This part catches water under an air conditioner's cooling coil and leads it outdoors. In mm: x from the unit's centreline, y from its front, z from its bottom.

- **Seat:** ledge at z = 146, y = 51 to 81; M4 nuts beneath at (-50, 61) and (66, 61).
- **Outlets:** ledge grommets at (13, 65) for an 8 tube and (31, 66) for a 12 tube, flanges 1.5 high. Below, a hose needs 14 of grip on the first, a one-way valve 10 on the second.
- **Above:** cold fins and bare tubes over x = -93 to 73, y = 81 to 115. The fins, 113 wide, end at z = 162; air must not slip beneath.
- **Pipes:** grommets 12 wide at (-77, 63) and (-90, 63).
- **Room:** x = -97 (sealant along the left wall's seams) to 84, y = 51 to 118.8, top z = 164.5. Mains electronics behind the ledge reach z = 140. Foam 4 thick, stuck across the tray's underside there, keeps it from sweating on them.
- **Duty:** 5 litres a day; a blocked drain must not cause spilling. -40 to +55 °C, 5 g.
- **Quantity:** 3,000 a year.

Water above mains electronics calls for a tray without seams, so it is one injection moulding in flame-retardant ABS. Walls are near 2 mm with 1° of draft; the spigots and the standpipe have 0.5 to 0.7° and thin to 1.25 mm at their lower ends.

It spans x = -96 to 80, beyond every cold part. The floor falls 3° towards the front, where the drain is, and slanting front walls lead the water inwards. They also clear the two pipes and leave corners for the screw ears. The floor is raised, so the grommet flanges fit underneath.

Both spigots reach 18 mm below the seat, enough for the grommets, hose and valve. If the drain blocks, water enters the standpipe at z = 156.9, about 7 mm below the rim. Its mouth slants 35°, so air can leave at the high side while water runs in at the low side.

A rib rises to 0.5 mm below the fins and blocks the air there; water passes round its ends.

Tray and trapped water weigh under 0.1 kg, so 5 g puts less than 0.1 x 9.81 x 5 = 5 N on the tray. Upwards, this acts near y = 89 and prises about the front edge at y = 54, so the two screws at y = 61 together take up to 5 x 35 / 7 = 25 N. Half of that, 10 mm from the wall, bends an ear of 12 x 2.5 mm with 12.5 x 10 / (12 x 2.5² / 6) = 10 MPa; ABS yields near 40.

The model, in FreeCAD:

```python
"""Tray."""

import math

import FreeCAD as App
import Part
from FreeCAD import Vector

CLEAR = 4.5
STEP = 146
PLATES, PLATE_T, PLATE_PITCH = 76, 0.15, 1.5
PACK_L = (PLATES - 1) * PLATE_PITCH + PLATE_T
TRAY = [(-96, 118), (-96, 80), (0, 54), (34, 54), (80, 80), (80, 118)]
TRAY_H, TRAY_WALL, TRAY_FALL, TRAY_EAR = 18, 2, 3, 2.5
DRAIN = (13, 65)
SPIGOT = (8, 5.5, 18)
OVERFLOW, STANDPIPE, OVERFLOW_H, OVERFLOW_SLANT, DAM_Y = (31, 66), (12, 9.5), 14, 35, 109
RIGHT = Vector(1, 0, 0)
UP = Vector(0, 0, 1)
DRAFT = math.tan(math.radians(1))

TRAY_SEATS = [Vector(x, 61, STEP + TRAY_EAR) for x in (-50, 66)]


def pierce(shape, seats, d, depth=8):
    return shape.cut([Part.makeCylinder(d / 2, depth, p - UP * (depth / 2)) for p in seats])


TRAY_FLOOR = App.Placement(Vector(*DRAIN, STEP + 4), App.Rotation(RIGHT, TRAY_FALL))  # the middle of the sloping floor
OVERFLOW_MOUTH = App.Placement(Vector(*OVERFLOW, STEP + OVERFLOW_H), App.Rotation(RIGHT, -OVERFLOW_SLANT))  # water runs in low, air leaves high


def below(plane, offset=0):
    """A large block whose top lies on the plane, or offset above it."""
    block = Part.makeBox(400, 400, 100, Vector(-200, -200, offset - 100))
    return block.transformed(plane.toMatrix())


def overflow_bore():
    bore = Part.makeCone(STANDPIPE[1] / 2, STANDPIPE[1] / 2 - 0.35, SPIGOT[2] + TRAY_H, Vector(*OVERFLOW, STEP - SPIGOT[2]))
    return bore.common(below(OVERFLOW_MOUTH))


def outline(inset, z):
    """The plan of the tray with its rounded corners, moved inwards."""
    points = [Vector(x, y, z) for x, y in TRAY]
    normals = [(q - p).normalize().cross(UP) for p, q in zip(points, points[1:] + points[:1])]
    r = 5 - inset
    corners = []
    for i, p in enumerate(points):
        a, b = normals[i - 1], normals[i]
        centre = p - (a + b) * (5 / (1 + a.dot(b)))
        corners.append((centre + a * r, centre + (a + b).normalize() * r, centre + b * r))
    edges = []
    for corner, following in zip(corners, corners[1:] + corners[:1]):
        edges.append(Part.Arc(*corner).toShape())
        edges.append(Part.LineSegment(corner[2], following[0]).toShape())
    return Part.Wire(edges)


def tapered(inset, z, way):
    """The plan drawn up or down over the height of the tray, narrowing by 1 degree."""
    return Part.makeLoft([outline(inset, z), outline(inset + TRAY_H * DRAFT, z + way * TRAY_H)], True, True)


def slot(a, b, r):
    """A slot around two centres."""
    along = (b - a).normalize() * r
    side = along.cross(UP)
    return Part.Wire([
        Part.LineSegment(a + side, b + side).toShape(),
        Part.Arc(b + side, b + along, b - side).toShape(),
        Part.LineSegment(b - side, a - side).toShape(),
        Part.Arc(a - side, a - along, a + side).toShape(),
    ])


tray = tapered(0, STEP, 1)
ears = []
for p in TRAY_SEATS:
    ear = slot(Vector(p.x, p.y, STEP), Vector(p.x, p.y + 16, STEP), 6)
    ears.append(Part.Face(ear).extrude(UP * TRAY_EAR))
tray = tray.fuse(ears).removeSplitter()

for z, way in ((STEP + TRAY_H, -1), (STEP, 1)):
    hollow = tapered(TRAY_WALL, z, way)
    block = below(TRAY_FLOOR, -way * TRAY_WALL / 2)
    hollow = hollow.cut(block) if way < 0 else hollow.common(block)
    floor = max(hollow.Faces, key=lambda f: way * f.CenterOfMass.z)
    tray = tray.cut(hollow.makeFillet(0.8, floor.Edges))

for at, d in ((DRAIN, SPIGOT[0]), (OVERFLOW, STANDPIPE[0])):
    tray = tray.fuse(Part.makeCone(d / 2, d / 2 + 0.2, SPIGOT[2] + 4, Vector(*at, STEP - SPIGOT[2])))
standpipe = Part.makeCone(STANDPIPE[0] / 2 + 0.1, STANDPIPE[0] / 2 - 0.1, TRAY_H, Vector(*OVERFLOW, STEP + 4))
tray = tray.fuse(standpipe.common(below(OVERFLOW_MOUTH)))  # from 7 below the rim it lets the water outdoors, if the drain blocks or freezes
tray = tray.cut(overflow_bore())

# a rib keeps the air from passing under the coil
reach = PACK_L / 2 - 0.75
dam = Part.makeLoft([
    slot(Vector(-reach, DAM_Y, z), Vector(reach, DAM_Y, z), r)
    for z, r in ((STEP + 6.5, 0.75), (STEP + 6.5 + 9, 0.75 - 9 * DRAFT))
], True, True)
tray = tray.fuse(dam)

tray = tray.cut(Part.makeCone(SPIGOT[1] / 2, SPIGOT[1] / 2 - 0.3, SPIGOT[2] + 8, Vector(*DRAIN, STEP - SPIGOT[2])))
tray = pierce(tray, TRAY_SEATS, CLEAR)

result = tray.removeSplitter()
Part.show(result)
```
